A flat ABS suction duct in a robot vacuum is moulded open at the top and needs an airtight, permanent lid, 100,000 a year. From the axis of the blower's eye, the opening's inner edge runs tangent round three circles: radius 17.4 mm at the eye, and radius 2.4 mm at two corners 63 mm rearward, 14.5 mm to the right and 52.5 mm to the left. The duct's walls are about 1.4 mm thick at the rim. At the rear an upstanding flange crosses 65.8 mm from the axis. The robot's roof is 1.8 mm above the rim. Suction is up to 2 kPa, and the air is filtered.

With only 1.8 mm under the roof, screws or clips have no room. I mould a flat ABS plate 1.6 mm thick and weld it to the duct, since like materials fuse and the joint can be tight all round.

The plate covers the walls and stops just short of the rear flange, once the flange's face is set back as asked below. Under it runs a tongue 1.1 mm wide and 1.2 mm deep, 0.1 mm inside the opening. It centres the lid before welding and keeps melt out of the air path. It is left out at the rear, where the flange locates the edge.

Suction bends the plate inward. Taken as a strip over 70 mm, the moment is 0.002 × 70² / 8 = 1.2 N mm per mm of width. On a 1.6 mm plate that is about 3 MPa, so it needs no ribs, which would also disturb the air. The mould parts in the plate, without slides.

A flat plate on a flat rim has no ridge to melt, and couldn't be relied on to weld airtight. So a pointed ridge 0.6 mm wide and 0.3 mm high runs all round under the plate, within about 0.1 mm of the seam's middle, for ultrasonic welding. It melts into the seam and lets the plate down onto the rim.

At the rear, a plate that ended at 65.8 mm would lap the rim by only 65.8 − 65.4 = 0.4 mm. Mine reaches 0.6 mm further, to 66.4 mm, for a lap of 1 mm. I ask the duct's designer to set the flange's face above the rim back as far, which leaves the flange about 1.5 mm thick there; without that the lid doesn't fit. The rim here is a bar only 1.5 mm high over the duct's outlet, 68 mm wide, and would give way under the welding horn. The welding nest must reach into the outlet and hold it up.

CAD program (OpenSCAD, mm):

```openscad
// Duct lid.
//
// The origin is on the floor under the robot's middle; x runs rearward, y to the right and z up.
// The axis of the blower's eye is at FAN_AT, and the duct's rim at DUCT_Z1.

$fn = 180;

FAR = 200;  // beyond everything
PORT_HALF = 34.0;
FAN_AT = [-16.0, 19.0];
FAN_EYE = 26.0;
DUCT_WALL = 1.6;
DUCT_Z1 = 71.8;
OUTLET_X = 52.0;

RIDGE_HEIGHT = 0.3;
RIDGE_DRAFT = 40;
TONGUE_HEIGHT = 1.2;
eps = 0.01;

corner = [OUTLET_X - 5, PORT_HALF - 0.5];

// centre and radius of each of the duct's rounded corners
DUCT_CIRCLES = [
    [FAN_AT, FAN_EYE / 2 + 6],
    [[corner[0], -corner[1]], 4],
    [corner, 4]
];

module ahead_of(x) {
    translate([-FAR, -FAR]) square([FAR + x, 2 * FAR]);
}

// From the bin's outlet to the blower's eye.
module duct_plan(inset = 0) {
    hull()
        for (c = DUCT_CIRCLES)
            translate(c[0]) circle(r = c[1] - inset);
}

// The duct's plan as a body from z0 up to z1; the inset holds at DUCT_Z1
// and grows by the slope for each mm below it.
module tapered_duct(inset, slope, z0, z1) {
    hull()
        for (c = DUCT_CIRCLES)
            translate([c[0][0], c[0][1], z0])
                cylinder(
                    h = z1 - z0,
                    r1 = c[1] - inset - slope * (DUCT_Z1 - z0),
                    r2 = c[1] - inset - slope * (DUCT_Z1 - z1)
                );
}

module plate() {
    translate([0, 0, DUCT_Z1])
        linear_extrude(height = DUCT_WALL)
            intersection() {
                duct_plan(0.1);
                ahead_of(OUTLET_X - 1.6);
            }
}

// ridge that melts in the weld; its tip is 0.1 wide
module ridge() {
    slope = tan(RIDGE_DRAFT);
    tip = DUCT_Z1 - RIDGE_HEIGHT;
    difference() {
        tapered_duct(0.7, slope, tip, DUCT_Z1 + eps);
        tapered_duct(1.3, -slope, tip - eps, DUCT_Z1 + 2 * eps);
    }
}

// tongue for the weld
module tongue() {
    translate([0, 0, DUCT_Z1 - TONGUE_HEIGHT])
        linear_extrude(height = TONGUE_HEIGHT + eps)
            intersection() {
                difference() {
                    duct_plan(DUCT_WALL + 0.1);
                    duct_plan(DUCT_WALL + 1.2);
                }
                ahead_of(OUTLET_X - 5);
            }
}

union() {
    plate();
    ridge();
    tongue();
}
```
